- Closes one end of a folded stainless trough, the chassis of a barn robot, and keeps its section square.
- Datum: middle of the trough's inside floor. The inside is 254 mm wide, with 3 mm radii at the floor. The walls are 3 mm thick.
- The walls turn outward into flanges, whose top is at 198 mm. Those bends have an outside radius of 6 mm.
- A deck lies on the flanges. Foam 3 mm thick seals it to this part and needs squeezing to 2 mm.
- An end cover is held from inside by M5 screws at x ±114 mm, heights 19 and 129 mm.
- An M20 cable gland sits at x 0, height 99 mm.
- Load: a twist of 95 N m when the robot stands on two diagonal wheels.
- Slurry splashes and ammonia; the joint to the trough must be tight.
- 120 a year.

The joint must be tight and permanent, so the plate is welded in, and it takes the trough's own metal, stainless 304. Spread round the outline, the twist is a shear of 95,000 / (2 × 254 × 196) = 0.95 N/mm. That is 0.6 MPa in 1.5 mm sheet, so strength doesn't set the thickness.

A flat laser-cut blank does everything. It is 254 mm wide with 3 mm radii at the bottom, so that it sits against the walls and floor for the weld. Its top edge is at 196 mm, which leaves the foam its 2 mm.

Behind the flange bends a plain rectangle would leave two open corners. Two small ears, cut to the bends' 6 mm radius, fill them. The cover's screws get 5.5 mm holes and the gland 20.5 mm. All are cut in the same pass.

The model, in FreeCAD:

```python
"""End plate, drawn flat: x runs across the trough, y is height, z is thickness.
The brief's datum, the trough's inside floor, is at y = 67 (FLOOR_Z), so each y here is the brief's height plus 67."""

import math

import FreeCAD as App
import Part
from FreeCAD import Vector

SEAM = 2
TUB_X = 130
TUB_Z = 64
TUB_TOP = 265
TUB_T = 3
END_T = 1.5
FLOOR_Z = TUB_Z + TUB_T
CLEARANCE = {3: 3.4, 4: 4.5, 5: 5.5, 6: 6.6, 8: 9}


def pair(x, y=0):
    return [(-x, y), (x, y)]


NOSE_BOLTS = pair(114, 86) + pair(114, 196)
NOSE_CABLE_Z = 166


def punch(spots, d):
    return [Part.makeCylinder(d / 2, END_T + 2, Vector(x, y, -1)) for x, y in spots]


side = TUB_X - TUB_T
top = TUB_TOP - SEAM
corner = TUB_T * (1 - math.sqrt(0.5))

# two ears fill the corners behind the flanges' bends
ear_x = TUB_X + TUB_T
ear_y = TUB_TOP - 2 * TUB_T
ear_r = 2 * TUB_T
ear_angle = math.asin((top - ear_y) / ear_r)
ear_tip = ear_x - ear_r * math.cos(ear_angle)
ear_mid = (ear_x - ear_r * math.cos(ear_angle / 2), ear_y + ear_r * math.sin(ear_angle / 2))

edges = [
    Part.LineSegment(Vector(-side + TUB_T, FLOOR_Z, 0), Vector(side - TUB_T, FLOOR_Z, 0)).toShape(),
    Part.Arc(
        Vector(side - TUB_T, FLOOR_Z, 0),
        Vector(side - corner, FLOOR_Z + corner, 0),
        Vector(side, FLOOR_Z + TUB_T, 0),
    ).toShape(),
    Part.LineSegment(Vector(side, FLOOR_Z + TUB_T, 0), Vector(side, ear_y, 0)).toShape(),
    Part.Arc(
        Vector(side, ear_y, 0),
        Vector(ear_mid[0], ear_mid[1], 0),
        Vector(ear_tip, top, 0),
    ).toShape(),
    Part.LineSegment(Vector(ear_tip, top, 0), Vector(-ear_tip, top, 0)).toShape(),
    Part.Arc(
        Vector(-ear_tip, top, 0),
        Vector(-ear_mid[0], ear_mid[1], 0),
        Vector(-side, ear_y, 0),
    ).toShape(),
    Part.LineSegment(Vector(-side, ear_y, 0), Vector(-side, FLOOR_Z + TUB_T, 0)).toShape(),
    Part.Arc(
        Vector(-side, FLOOR_Z + TUB_T, 0),
        Vector(-side + corner, FLOOR_Z + corner, 0),
        Vector(-side + TUB_T, FLOOR_Z, 0),
    ).toShape(),
]
plate = Part.Face(Part.Wire(edges)).extrude(Vector(0, 0, END_T))

holes = punch(NOSE_BOLTS, CLEARANCE[5])
holes += punch([(0, NOSE_CABLE_Z)], 20.5)  # cable gland M20, EN 62444
plate = plate.cut(holes)

result = plate
Part.show(result)
```
